- Anchors a cable conduit to the bed of a moving head, so that the head's cover lifts off with the leads in place.
- Datum: the bed's rear edge, at its underside. The bed is 5 mm aluminium.
- Bed: two M4 threads, 9 mm in from the edge and 26 apart, open from below.
- Conduit gland: M20 thread, axis parallel to the bed, 21 above the datum. It clamps with a nut 26 across flats on the inner side.
- Cover: inner face 4.5 behind the edge, with a notch 31 wide round the gland, open at the bottom.
- Pull on the conduit: 50 N straight back, as the head rises and falls.
- Steam and flour outside the cover.
- One per machine, 400 a year.

Between the bed's edge and the cover there are 4.5 mm, and the gland needs an upright face there. An angle of 2 mm 304 fits. Its foot lies under the bed, and its upright stands 2 mm behind the edge, which leaves 0.5 mm to the cover.

The foot reaches 18 mm under the bed, with the two 4.5 mm holes in its middle. The screws go in from below, so no key has to reach in above the bed.

The upright is 44 mm wide and rises 40 mm above the bed's underside, which surrounds the 20.5 mm gland hole with enough sheet for a nut 30 mm across its corners. That nut just clears the 5 mm bed.

A pull of 50 N, 22 mm above the foot, bends the sheet by 1.1 N m. Across the foot's two screw holes, (44 - 9) x 2² / 6 = 23 mm³ remain, which gives 47 MPa. Stainless needs no paint behind an open notch. One cut and one bend make the part.

The model, in build123d:

```python
"""Gland bracket. Holds the conduit to the bed.

The origin is the middle of the bed's underside, z up; the brief's datum, the bed's rear edge, lies at x = -157.5.
"""

import math
from build123d import *

SKIN = 1
SHEET = 2
SIDES = (-1, 1)  # near, far
CLEAR = {3: 3.4, 4: 4.5, 5: 5.5, 6: 6.6, 8: 9, 10: 11}
GLAND_D = 20
HEAD_L = 326
HEAD_GLAND_Z = 21
BED_END = HEAD_L / 2 - SKIN - 0.5 - 2 * SHEET
GLAND_BRACKET_W, GLAND_BRACKET_H, GLAND_BRACKET_FOOT, GLAND_SCREW_Y = 44, 40, 18, 13


def facing(point, way, across=None):
    """A place whose z points along way."""
    return Plane(point, x_dir=across, z_dir=way).location


FLIP = Rot(180, 0, 0)
HEAD_GLAND = facing((-BED_END - 2 * SHEET, 0, HEAD_GLAND_Z), (-1, 0, 0))
GLAND_SCREWS = [Pos(GLAND_BRACKET_FOOT / 2 - BED_END, s * GLAND_SCREW_Y, -SHEET) * FLIP for s in SIDES]
DOWN = (Align.CENTER, Align.CENTER, Align.MAX)


def drill(places, d, depth):
    """Holes from each place inward."""
    with Locations(*places):
        Cylinder(d / 2, depth, align=DOWN, mode=Mode.SUBTRACT)


def flats(path, t, radius=None):
    """The straight runs (start, end, normal to the left) of a sheet whose right face follows a path; the inner bend radius is t, unless given."""
    path, radius = [Vector(p) for p in path], radius or t
    ways = [(b - a).normalized() for a, b in zip(path, path[1:])]
    turns = [math.atan2(a.cross(b).Z, a.dot(b)) for a, b in zip(ways, ways[1:])]
    setbacks = [0, *((radius + t * (turn > 0)) * math.tan(abs(turn) / 2) for turn in turns), 0]
    return [(path[k] + way * setbacks[k], path[k + 1] - way * setbacks[k + 1], Vector(-way.Y, way.X)) for k, way in enumerate(ways)]


def folded(path, t, radius=None):
    """The section of that sheet."""
    runs, edges = flats(path, t, radius), []
    for depth in (0, t):
        lines = [(a + left * depth, b + left * depth) for a, b, left in runs]
        edges += [Edge.make_line(a, b) for a, b in lines]
        edges += [Edge.make_tangent_arc(b, b - a, c) for (a, b), (c, _) in zip(lines, lines[1:])]
    edges += [Edge.make_line(end, end + left * t) for end, left in ((runs[0][0], runs[0][2]), runs[-1][1:])]
    return Face(Wire.combine(edges)[0])


x = -BED_END - 2 * SHEET
with BuildPart() as part:
    extrude(Plane.XZ * folded([(x, GLAND_BRACKET_H), (x, -SHEET), (GLAND_BRACKET_FOOT - BED_END, -SHEET)], SHEET), GLAND_BRACKET_W / 2, both=True)
    drill([HEAD_GLAND], GLAND_D + 0.5, SHEET)
    drill(GLAND_SCREWS, CLEAR[4], SHEET)

result = part.part
```
